We need a rear spar for each half of an inverted V-tail, 120 a year. It stands square to the flight direction, between two bonded skins, and carries the hinges of a control surface.

Take y from the aircraft's middle and z from the wing's chord plane. The room between the skins follows a line that rises at y = 785 from about z = -135 to 100, climbs inward at 37.5° to y = 175, z = 568, then runs level to the middle. The bends have a 70 radius. On the slope the room is about 26 deep.

Three hinge arms, each with a tab 6 thick and 10 high, pass through the spar on the slope's centreline: 220 to either side of its midpoint, and 6.25 outboard of it. Their feet bear on the rear face. The air and a stalled servo together push up to 250 N through the middle one. Ribs 74 apart butt against the front face, but the one 37 outboard of the midpoint is left out, as the servo lies there.

The spar has to carry load round two bends, and joints there would sit where the tail works hardest. I cut it in one piece, from the bottom of the upright root to the aircraft's middle. Birch plywood 6 mm thick suits this: its crossed plies keep about half their strength even at 45° to the grain, where solid wood would split at the bends, it bonds well to the skins, and a laser cuts the long curved outline without a tool.

The slots for the hinge tabs are 6.2 x 10.2, turned to the slope. At each one about 7.5 mm of plywood remains above and below, as the spar is cut to the room at its rear face, 25.2 deep. With 250 N in shear over about 90 mm² that is 2.8 MPa.

Between and beyond the hinges, twelve 13 mm holes save weight. They come in pairs between ribs, so no hole meets a rib's glue line, and I leave out every one within 30 mm of a hinge. The upright root and the level part stay solid.

CAD program (build123d, mm):

```python
"""Tail rear spar, right half. Here x is the aircraft's y, negative on this side, y is the height z above the wing's chord plane, and z points forward."""

import math
from functools import cache
from build123d import *

PARTING = 0.08  # half the epoxy line between two half shells
PLAY = 0.2  # of tabs in their slots and tubes in their ribs
PLY = 3
PLY_THICK = 6
TIP_CHORD = 480
JOINT_GAP = 0.5
SKIN = 0.8
WING_FOIL = (0.125, 0.03)  # thickness and camber; the skins are bent from birch aircraft plywood, so the wing has no twist
FOIL_SHARES = (0.0006, 0.006, 0.02, 0.045, 0.08, 0.13, 0.19, 0.26, 0.34, 0.43, 0.53, 0.64, 0.76, 1)
WING_SHARES = (0.0015, 0.012, 0.028, *FOIL_SHARES[3:])
NOSE_R, NOSE_FULLNESS = 10.85, {1: 0.025, -1: 0.06}  # the wing's nose is a little fuller above (1) and below (-1), for the tightest bend of the rolls
RUDDER_SPAN = 660
RUDDER_SHARE = 0.8
END_GAP = 2.5
HORN_Y = 3.3
HINGE_IN = 110
HINGE_T = 6
HINGE_REACH = 25
HINGE_TAB = 10
CLEVIS = (40, 16)
BOOM_Y = 785
BOOM_END = -2010
BOOM_HALF = 35
BOOM_TOP = (-28, -7)
BOOM_BOTTOM = (-176, -141)
TAIL_X, TAIL_CHORD, TAIL_FOIL = -2055, 560, (0.09, 0)
FIN_TOP, KNEE_Z, TAIL_SLOPE, FLAT_Y, BEND_R = 56, 100, 37.5, 175, 70
FIN_KEEL_X, FIN_HEEL_Z, FIN_HEEL_FULL, FIN_HEEL_ROUND = -2330, -30, 0.85, 2  # the fin's bottom leaves the boom's line, and turns up into the trailing edge
TAIL_BAYS = 9
TAIL_REAR_HOLE = 13


def sin(a):
    return math.sin(math.radians(a))


def cos(a):
    return math.cos(math.radians(a))


def tan(a):
    return math.tan(math.radians(a))


def point(frame, x=0, y=0, z=0):
    return (frame * Pos(x, y, z)).position


def way(frame, x=0, y=0, z=0):
    return point(frame, x, y, z) - point(frame)


def middle(thickness):
    return Plane.XY.offset(-thickness / 2)


def holes(d, *points):
    with Locations(*points):
        Circle(d / 2, mode=Mode.SUBTRACT)


def slots(width, height, *points):
    with Locations(*points):
        Rectangle(width + PLAY, height + PLAY, mode=Mode.SUBTRACT)


def foil_point(s, foil, side):
    """A point of a four-digit section of chord 1, on its upper (1) or lower (-1) face."""
    thick, camber = foil
    mean = camber * (s * (0.8 - s) / 0.16 if s < 0.4 else (0.2 + 0.8 * s - s * s) / 0.36)
    half = 5 * thick * (0.2969 * math.sqrt(s) - 0.126 * s - 0.3516 * s**2 + 0.2843 * s**3 - 0.1036 * s**4)
    if foil == WING_FOIL:
        half += NOSE_FULLNESS[side] * math.sqrt(s) * (1 - s) ** 30
    return Vector(-s, mean + side * half)


@cache
def foil_corners(nose, chord, foil, inset=0.0):
    """Where the section's tangents cross, from the upper trailing edge round the nose to the lower one."""
    shares = WING_SHARES if foil == WING_FOIL else FOIL_SHARES
    upper = [foil_point(s, foil, 1) for s in shares[::-1]]
    lower = [foil_point(s, foil, -1) for s in shares if not (foil[1] and 0.3 < s < 1)]
    unit = [*upper[:-1], Vector(0, upper[-1].Y), Vector(0, lower[0].Y), *lower[1:]]
    inner, lines = [Vector(nose - SKIN, 0) + p * (chord - 2 * SKIN) for p in unit], []
    for p, q in zip(inner, inner[1:]):
        out = Vector(p.Y - q.Y, q.X - p.X).normalized()
        lines.append((out.X, out.Y, out.dot(p) + SKIN - inset))
    blunt = (1, 0, nose - chord + 0.75 * SKIN)
    lines = [blunt, *lines, blunt] if inset < SKIN else [lines[-1], *lines, lines[0]]
    return [Vector(c * e - b * f, a * f - c * d) / (a * e - b * d) for (a, b, c), (d, e, f) in zip(lines, lines[1:])]


def foil_z(x, section, side, inset=0.0):
    """Height of the upper (1) or lower (-1) face at x, or of the middle between them (0)."""
    heights = [v.Y for v in (foil_face(*section, inset) & Edge.make_line((x, -99), (x, 99))).vertices()]
    return (max(heights) * (1 + side) + min(heights) * (1 - side)) / 2


def foil_radii(foil, inset):
    """The arcs that blend those tangents."""
    chord, least = (TIP_CHORD - 10, NOSE_R) if foil == WING_FOIL else (TAIL_CHORD, 0)
    p = foil_corners(0, chord, foil)
    radii = [0.48 * (min((b - a).length, (c - b).length) - SKIN) / tan((b - a).get_angle(c - b) / 2) for a, b, c in zip(p, p[1:], p[2:])]
    return [max(radius, least) - inset for radius in radii]


def foil_face(nose, chord, foil, inset=0.0):
    p = foil_corners(nose, chord, foil, inset)
    edges, last = [], p[0]
    for a, b, c, radius in zip(p, p[1:], p[2:], foil_radii(foil, inset)):
        start, end = (b + (v - b).normalized() * radius * tan((b - a).get_angle(c - b) / 2) for v in (a, c))
        edges += [Edge.make_line(last, start), Edge.make_tangent_arc(start, b - a, end)]
        last = end
    return Face(Wire([*edges, Edge.make_line(last, p[-1]), *([Edge.make_line(p[-1], p[0])] if inset < SKIN else [])]))


TAIL = (TAIL_X, TAIL_CHORD, TAIL_FOIL)
TAIL_Z = KNEE_Z + (BOOM_Y - FLAT_Y) * tan(TAIL_SLOPE)
RUDDER_X = TAIL_X - RUDDER_SHARE * TAIL_CHORD
TAIL_REAR_X = RUDDER_X + HINGE_REACH + PLY_THICK / 2
RUDDER = Location((RUDDER_X, -(BOOM_Y + FLAT_Y) / 2, (KNEE_Z + TAIL_Z) / 2), (TAIL_SLOPE, 0, 0))


def across(x):
    """Places a frame or former: its x and y are the aircraft's y and z."""
    return Plane.YZ.offset(x).location


def outline(room, frame, thickness):
    """The largest flat piece that fits a room at that place."""
    sheet = Face.make_rect(5000, 5000)
    cuts = [(frame * Pos(0, 0, z)).inverse() * (frame * Pos(0, 0, z) * sheet & room).face() for z in (-thickness / 2, thickness / 2)]
    return min(cuts, key=lambda face: face.area)


def hinge_slots(*places):
    """For the hinge arms' tabs."""
    slots(HINGE_T, HINGE_TAB, *places)


def hinges(span):
    return span / 2 - HINGE_IN, HORN_Y - (PLY + CLEVIS[1]) / 2 - 0.05, HINGE_IN - span / 2


@cache
def tail_thickness():
    """Half the room inside the tail's section, at even steps round it from the nose."""
    return [0, *(foil_z(TAIL_X - SKIN - (TAIL_CHORD - 2 * SKIN) * (1 - cos(a / 4)) / 2, TAIL, 1, SKIN) - PARTING * (a < 680) for a in range(15, 720, 15)), 0]


def tail_half_width(share):
    table = tail_thickness()
    k, t = divmod(math.acos(1 - 2 * min(share, 1)) / math.pi * (len(table) - 1.000001), 1)
    fore, aft = table[int(k) : int(k) + 2]
    return fore + (aft - fore) * t if aft else fore * (1 - t) ** 2  # the trailing edge is a wedge


def ease(t):
    t = min(max(t, 0), 1)
    return t * t * (3 - 2 * t)


@cache
def fin_chord(s):
    """The ends of a section of the fin's root. They fan out from the boom's end (s = 0) to the tail's level chord (1)."""
    fore, aft, low, high = BOOM_END - JOINT_GAP, TAIL_X - TAIL_CHORD + SKIN, BOOM_BOTTOM[1] + SKIN, BOOM_TOP[1] - SKIN
    keel, corner, heel = Vector(FIN_KEEL_X, 0, low), Vector(aft, 0, low), Vector(aft, 0, FIN_HEEL_Z)
    turn = Edge.make_bezier(keel, *(p + (corner - p) * FIN_HEEL_FULL for p in (keel, heel)), heel)
    edge = Wire([Edge.make_line((fore, 0, low), keel), turn, Edge.make_line(heel, (aft, 0, FIN_TOP))])
    return Vector(fore + (TAIL_X - SKIN - fore) * sin(90 * s), 0, FIN_TOP + (high - FIN_TOP) * cos(90 * s)), edge @ s


def fin_point(s, a):
    """Inside the skin, a degrees round that section from the blend; outboard for 0 to 180."""
    (start, end), v, radius = fin_chord(s), (1 - cos(a)) / 2, BOOM_HALF - SKIN
    thickest, corner = tail_half_width(0.3), radius / (BOOM_TOP[1] - BOOM_BOTTOM[1] - 2 * SKIN)
    half = tail_half_width(max(0.3, v * (start.X - end.X) / (TAIL_CHORD - 2 * SKIN))) + (radius - thickest) * ease(1 - s / 0.9)
    nose, keel, heel = (math.sqrt(1 - max(1 - t, 0) ** 2) for t in (v / corner, (1 - v) / corner, (1 - v) * TAIL_CHORD / (FIN_HEEL_ROUND * half + 1e-9)))
    half *= (nose + (tail_half_width(min(v, 0.3)) / thickest - nose) * ease(s)) * (keel + (heel - keel) * ease(4 * s - 2))
    return start + (end - start) * v - Vector(0, math.copysign(half, sin(a)), 0)


def fin_normal(s, a):
    step = 0.05 + 3 * cos(a / 2) ** 2
    along = fin_point(min(s + 1e-3, 1), a) - fin_point(max(s - 1e-3, 0), a) if 0 < s < 1 else Vector(s - 1, 0, s)
    return (fin_point(s, a - step) - fin_point(s, a + step)).cross(along).normalized()


@cache
def fin_seam(s):
    """The two angles at which the skins part: on the outline, as seen square to the sloping panel."""
    ends = []
    for outer, inner in ((20, -70), (110, 200)):
        for _ in range(20):
            a = (outer + inner) / 2
            outer, inner = (a, inner) if fin_normal(s, a).dot(way(RUDDER, z=1)) > 0 else (outer, a)
        ends.append(round(a, 2))
    return ends


def fin_curve(s, side, out, gap):
    first, last = fin_seam(s)
    turns = [first + (last - 180 + 180 * side - first) * (cos(24) - cos(24 + 5 * k)) / (cos(24) - cos(174)) for k in range(31)]
    return Edge.make_spline([fin_point(s, a) + fin_normal(s, a - side * 0.4 * (a == turns[-1])) * out - Vector(0, side * gap, 0) for a in turns], parameters=list(range(31)))


def closed(a, b):
    return Wire([a, Edge.make_line(a @ 1, b @ 1), b, Edge.make_line(b @ 0, a @ 0)])


def fin_room(s):
    return closed(*(fin_curve(s, side, 0, PARTING / 2) for side in (1, -1)))


FIN_SECTIONS = [k / 30 for k in range(31)]


def tail_path(start, end):
    """The tail's mean line, right half: fin, knee, sloping panel, shoulder, flat."""
    with BuildLine(Plane.YZ) as path:
        FilletPolyline((-BOOM_Y, start), (-BOOM_Y, KNEE_Z), (-FLAT_Y, TAIL_Z), (end, TAIL_Z), radius=BEND_R)
    return Wire(path.line.edges())


def tail_body(sections, end=-JOINT_GAP):
    """Lofted through the root's sections, with the last one carried on along the mean line."""
    sections = [Pos(0, -BOOM_Y) * section for section in sections]
    panel = Solid.sweep(Face(sections[-1]), tail_path(FIN_TOP, end))
    faces = [face for part in (Solid.make_loft(sections), panel) for face in part.faces() if any(abs(v.Z - FIN_TOP) > 0.01 for v in face.vertices())]
    return RUDDER.inverse() * Solid(Shell(faces))


@cache
def tail_room(end=-JOINT_GAP):
    return tail_body([fin_room(s) for s in FIN_SECTIONS], end)


def tail_spar(x):
    """A spar's outline, in one piece from the fin's bottom to the middle of the flat."""
    return outline(RUDDER * tail_room(), across(x), PLY_THICK)


TAIL_EDGE = RUDDER_SPAN / 2 + END_GAP + PLY / 2
TAIL_BAY = 2 * TAIL_EDGE / TAIL_BAYS
TAIL_HOLES = [(k + 0.5) * TAIL_BAY / 2 - TAIL_EDGE for k in range(2 * TAIL_BAYS)]


def on_slope(y):
    return tuple(point(RUDDER, y=y))[1:]


shape = tail_spar(TAIL_REAR_X)
with BuildPart() as spar:
    with BuildSketch(middle(PLY_THICK)):
        add(shape)
        holes(TAIL_REAR_HOLE, *(on_slope(y) for y in TAIL_HOLES if min(abs(y - at) for at in hinges(RUDDER_SPAN)) > 30))
        hinge_slots(*(Location(on_slope(y), TAIL_SLOPE) for y in hinges(RUDDER_SPAN)))
    extrude(amount=PLY_THICK)

result = spar.part
```
